This floor closes an amphibious robot's clear dome, carries electronics above and legs and lift below, and sees 1 m of water; five a year. From its underside's centre, the dome's 268 mm flange, 243.4 mm inside, takes twelve M2.5 screws on a 259 mm circle from 15°, over a 4 mm sponge gasket squeezed to 2.5; four hip housings enter at radius 62 on the axes, 22 mm wide and 7 mm up, each with M3 screws 14.5 mm inward and to both sides, and M3 posts stand at (±30, ±30). M20 glands pass at ±(59, -59), M10 fittings at ±(59, 59), (-32, 97), (-57, 85) and (-85, 57), on 1.5 mm O-rings below; M3 screws above sit at (±38, ±38), (±63, ±30), (±30, -63), (±21, -99.5), (-38.5, -89.5) and (-45.5, -89.5), and leaks must wet a 3 x 2 mm cord.

Every hole that isn't a port is a possible leak, so the thickness comes from blind features. A 9 mm deck takes M3 holes and 22.1 mm hip pockets 7.5 mm deep and keeps 1.5 mm of wall.

Five a year don't pay for a mould, so I mill it from 10 mm ABS sheet, which is light and stands pool water. The rim is cut down to 5 mm, and the 241 mm deck left inside it centres the gasket.

Twelve lands, 10 x 5 mm and 2.5 mm high, stand round the rim screws. The flange stops on them, so the gasket's squeeze doesn't depend on torque. The port holes have 0.2 mm of play and O-ring seats 1.15 mm deep, which squeeze the 1.5 mm cord by 23 %.

A gutter 6 mm wide and 4 mm deep runs round the deck for the sensing cord, so it is wet first whichever way the hull leans. On each side it widens into a well.

The model, in FreeCAD:

```python
"""Mid-plate."""

import math
import FreeCAD as App
import Part
from FreeCAD import Vector

PLATE_D = 268
PLATE_T = 9
RIM_T = 5
DECK_D = 241
GASKET_SQUEEZED = 2.5
LAND_L, LAND_W = 10, 5  # at each rim screw the flange lands on the plate, which sets the squeeze
RIM_PCD, RIM_SCREWS, RIM_START, RIM_M = 259, 12, 15, 2.5
BLIND_DEPTH = 7.5
CLEAR = {2: 2.4, 2.5: 2.9, 3: 3.4, 5: 5.3}  # clearance holes by thread
LEAD_IN = 0.4  # chamfer at the hip pockets' mouths, the deck's top edge and the plate's lower edge
GUTTER_R, GUTTER_W, BILGE_DEPTH = 114.5, 6, 4  # leak water runs into this gutter whichever way the hull leans
WELL_R, WELL_ANGLES, WELL_CORNER = (94, 108), (-30, 20), 8  # on each side it widens into a well; radii and angles of the corners' centres
PORT_XY = 59
GLAND_AT = [(PORT_XY, -PORT_XY), (-PORT_XY, PORT_XY)]
SENSOR_AT, RELIEF_AT = (-PORT_XY, -PORT_XY), (PORT_XY, PORT_XY)
CHARGE_AT = (-32, 97)  # the packs are charged here, with the dome on
STOP_AT, POWER_AT = (-57, 85), (-85, 57)  # under the deck between two legs, out of their reach
SMALL_PORTS = [SENSOR_AT, RELIEF_AT, CHARGE_AT, STOP_AT, POWER_AT]
GLAND_M = 20
PORT_M = 10
PORT_PLAY = 0.2
CORD_SEAT_W = 2
CORD_SEAT_H = 1.15
HUB_D = 22
HUB_SCREW_R = 14.5
HUB_SCREW_ANGLES = (90, 180, 270)
HUB_POCKET_D = HUB_D + 0.1
LEGS = [("front", -90, 1), ("right", 0, -1), ("rear", 90, 1), ("left", 180, -1)]
HIP_R = 62
POST_XY = 30
PACK_R = 63
PACK_TURNS = (-90, 0, 180)
HOLDER_PITCH = 60
CAMERA_Y = -94
HOOD_EAR_X = 21
HOOD_EAR_Y = -5.5
VIDEO_AT = (-26.5, -89.5)
VIDEO_HOLES = (-12, -19)
BOARD_XY = 38


def turned(angle, x, y):
    """A point of a leg's plan, in the robot's plan."""
    c, s = math.cos(math.radians(angle)), math.sin(math.radians(angle))
    return round(x * c - y * s, 3), round(x * s + y * c, 3)


def corners(x, y):
    return [(x, y), (-x, y), (-x, -y), (x, -y)]


RIM_ANGLES = [RIM_START + k * 360 / RIM_SCREWS for k in range(RIM_SCREWS)]
RIM_HOLES = [turned(a, RIM_PCD / 2, 0) for a in RIM_ANGLES]
HIP_AXES = [turned(a, HIP_R, 0) for _, a, _ in LEGS]
HUB_HOLES = [turned(a, HUB_SCREW_R, 0) for a in HUB_SCREW_ANGLES]
HUB_SCREWS = [turned(a, HIP_R + x, y) for _, a, _ in LEGS for x, y in HUB_HOLES]
POSTS = corners(POST_XY, POST_XY)
BOARD_POSTS = corners(BOARD_XY, BOARD_XY)
HOLDER_HOLES = [turned(a, PACK_R, s * HOLDER_PITCH / 2) for a in PACK_TURNS for s in (-1, 1)]
FOOT_HOLES = [(s * HOOD_EAR_X, CAMERA_Y + HOOD_EAR_Y) for s in (-1, 1)] + [(VIDEO_AT[0] + x, VIDEO_AT[1]) for x in VIDEO_HOLES]
DECK_HOLES, UNDER_HOLES = BOARD_POSTS + HOLDER_HOLES + FOOT_HOLES, POSTS + HUB_SCREWS
PORTS = [(at, GLAND_M) for at in GLAND_AT] + [(at, PORT_M) for at in SMALL_PORTS]
Z = Vector(0, 0, 1)


def mouths(body, radius, level):
    """The round edges of that radius which lie at that level."""
    return [e for e in body.Edges if isinstance(e.Curve, Part.Circle) and abs(e.Curve.Radius - radius) < 0.001 and abs(e.CenterOfMass.z - level) < 0.01]


def cylinders(points, radius, height, z=0):
    """Upright cylinders which stand on these points at height z."""
    return [Part.makeCylinder(radius, height, Vector(x, y, z)) for x, y in points]


def rim_land():
    """The land of a rim screw on the x axis, long across the radius."""
    x, w, s = RIM_PCD / 2, LAND_W / 2, (LAND_L - LAND_W) / 2
    a, b = Vector(x + w, -s, RIM_T), Vector(x + w, s, RIM_T)
    c, d = Vector(x - w, s, RIM_T), Vector(x - w, -s, RIM_T)
    outline = Part.Wire([
        Part.makeLine(a, b),
        Part.Arc(b, Vector(x, LAND_L / 2, RIM_T), c).toShape(),
        Part.makeLine(c, d),
        Part.Arc(d, Vector(x, -LAND_L / 2, RIM_T), a).toShape(),
    ])
    return Part.Face(outline).extrude(Vector(0, 0, GASKET_SQUEEZED))


plate = Part.makeCylinder(PLATE_D / 2, RIM_T)
deck = Part.makeCylinder(DECK_D / 2, PLATE_T)
land = rim_land()
lands = [land.rotated(Vector(0, 0, 0), Z, a) for a in RIM_ANGLES]
plate = plate.fuse(deck).removeSplitter()
plate = plate.multiFuse(lands).removeSplitter()

plate = plate.cut(cylinders(RIM_HOLES, CLEAR[RIM_M] / 2, PLATE_T))
for at, d in PORTS:
    plate = plate.cut(cylinders([at], (d + PORT_PLAY) / 2, PLATE_T)[0])
    plate = plate.cut(cylinders([at], d / 2 + CORD_SEAT_W, CORD_SEAT_H)[0])
plate = plate.cut(cylinders(HIP_AXES, HUB_POCKET_D / 2, BLIND_DEPTH))  # blind seats of the hip housings
plate = plate.removeSplitter()
plate = plate.makeChamfer(LEAD_IN, mouths(plate, HUB_POCKET_D / 2, 0) + mouths(plate, DECK_D / 2, PLATE_T) + mouths(plate, PLATE_D / 2, 0))

# the two wells, then the gutter
near, far = (Part.makeCircle(r, Vector(0, 0, PLATE_T), Z, *WELL_ANGLES) for r in WELL_R)
outline = Part.Wire([
    far,
    Part.makeLine(far.Vertexes[1].Point, near.Vertexes[1].Point),
    near,
    Part.makeLine(near.Vertexes[0].Point, far.Vertexes[0].Point),
])
well = Part.Face(outline).makeOffset2D(WELL_CORNER).extrude(Vector(0, 0, -BILGE_DEPTH))
plate = plate.cut(well)
plate = plate.cut(well.mirror(Vector(0, 0, 0), Vector(1, 0, 0)))
floor = Vector(0, 0, PLATE_T - BILGE_DEPTH)
gutter = Part.makeCylinder(GUTTER_R + GUTTER_W / 2, BILGE_DEPTH, floor)
gutter = gutter.cut(Part.makeCylinder(GUTTER_R - GUTTER_W / 2, BILGE_DEPTH, floor))
plate = plate.cut(gutter)

plate = plate.cut(cylinders(UNDER_HOLES, 1.5, BLIND_DEPTH))
plate = plate.cut(cylinders(DECK_HOLES, 1.5, BLIND_DEPTH, PLATE_T - BLIND_DEPTH))

result = plate.removeSplitter()
Part.show(result)
```
